The first displacer of a cryopump is a phenolic cup filled with wire mesh, sliding in a 43 mm cylinder. This part closes its warm lower end, joins it to the drive rod and lets helium through. Distances are from the cup's end face.

- Cup: M36 × 1.5 thread, 10 mm deep; at its end lies a porous disc, 34.5 mm across, that the part must hold down and feed evenly.
- Piston seal: a PTFE ring, 5.9 mm long with a 40 mm bore, surrounds the joint from 4.4 mm below the face to 1.5 mm above it. A 37 × 2 mm O-ring just below the face must expand it.
- Rod: 9.95 mm diameter, its tip 3.7 mm below the face; a 4 × 40 mm grooved pin crosses it 8.7 mm below.
- Lowest room: a fixed bush, 17.5 mm below.
- Gas comes through a 16 mm² valve opening; restrict it less.
- Load: 130 N each way along the rod, 72 rpm.
- Dry helium, room temperature.
- 300 a year.

This end stays at room temperature, so a metal plug costs no cooling. Aluminium 6061-T6 is light to move and takes a clean thread. It is turned from bar, then drilled in a jig.

The body is 42.3 mm across, 0.35 mm clear of the cylinder all round. A 10 mm bore, 12 mm deep, takes the rod. The 4 mm pin bears on about 30 mm of metal: 130 N / (30 × 4 mm) = 1.1 MPa. At 40 mm long it stays below the surface at both ends.

The O-ring sits on a 37 mm land, 2.7 mm wide. Under the 40 mm seal ring it has 1.5 mm of room, a 25% squeeze. A step of 39.7 mm beside the land carries the ring's lower end.

Four 4 mm holes pass the gas, 50 mm² in all, and miss the pin because they stand at 45° to it. They open into a dish 30.5 mm wide and 4 mm deep, which spreads the gas over the disc. The rim round the dish holds the disc down.

The part in OpenSCAD (millimetres):

```openscad
// First plug. z = 0 is its lower end; the cup's end face lies at the shoulder, z = 14.7.

$fn = 96;

GLAND = [1.5, 2.65];  // 2 mm O-ring cord: depth and width of its room
DISPLACER1_D = 42.6;
THREAD1 = 36;
PITCH1 = 1.5;
BED1_D = 34.5;
PLUG1_T = 12;
SEAL1_ROOT = 37;
SEAL1_W = 2.7;
SCREW1_L = 10;
SEAL1_LEAD = 1.7;
SEAL1_BORE = SEAL1_ROOT + 2 * GLAND[0];
SEAL1_STEP = SEAL1_BORE - 0.3;  // on plug and displacer, under the lead-ins
CROSS_PIN = 4;
PLENUM = 4;
GAS_HOLE = 4;
ROD_D = 10;

CHAMFER = 1;
eps = 0.01;

shoulder = PLUG1_T + SEAL1_W;
top = shoulder + SCREW1_L;

module body() {
    rotate_extrude()
        polygon([
            // blind bore for the rod
            [0, PLUG1_T],
            [ROD_D / 2, PLUG1_T],
            [ROD_D / 2, CHAMFER],
            [ROD_D / 2 + CHAMFER, 0],
            // flange and seal
            [(DISPLACER1_D - 0.3) / 2, 0],
            [(DISPLACER1_D - 0.3) / 2, PLUG1_T - SEAL1_LEAD],
            [SEAL1_STEP / 2, PLUG1_T - SEAL1_LEAD],
            [SEAL1_STEP / 2, PLUG1_T],
            [SEAL1_ROOT / 2, PLUG1_T],
            [SEAL1_ROOT / 2, shoulder],
            // thread and its undercut
            [THREAD1 / 2 - 1, shoulder],
            [THREAD1 / 2 - 1, shoulder + 2 * PITCH1],
            [THREAD1 / 2, shoulder + 2 * PITCH1],
            [THREAD1 / 2, top - CHAMFER],
            [THREAD1 / 2 - CHAMFER, top],
            // spreads the gas over the porous disc
            [(BED1_D - 4) / 2, top],
            [(BED1_D - 4) / 2, top - PLENUM],
            [0, top - PLENUM]
        ]);
}

difference() {
    body();

    // gas holes
    for (angle = [45 : 90 : 315])
        rotate([0, 0, angle])
            translate([11, 0, -eps])
                cylinder(d = GAS_HOLE, h = top + 2 * eps);

    // cross pin
    translate([0, 0, PLUG1_T / 2])
        rotate([0, 90, 0])
            cylinder(d = CROSS_PIN, h = DISPLACER1_D + 2, center = true);
}
```
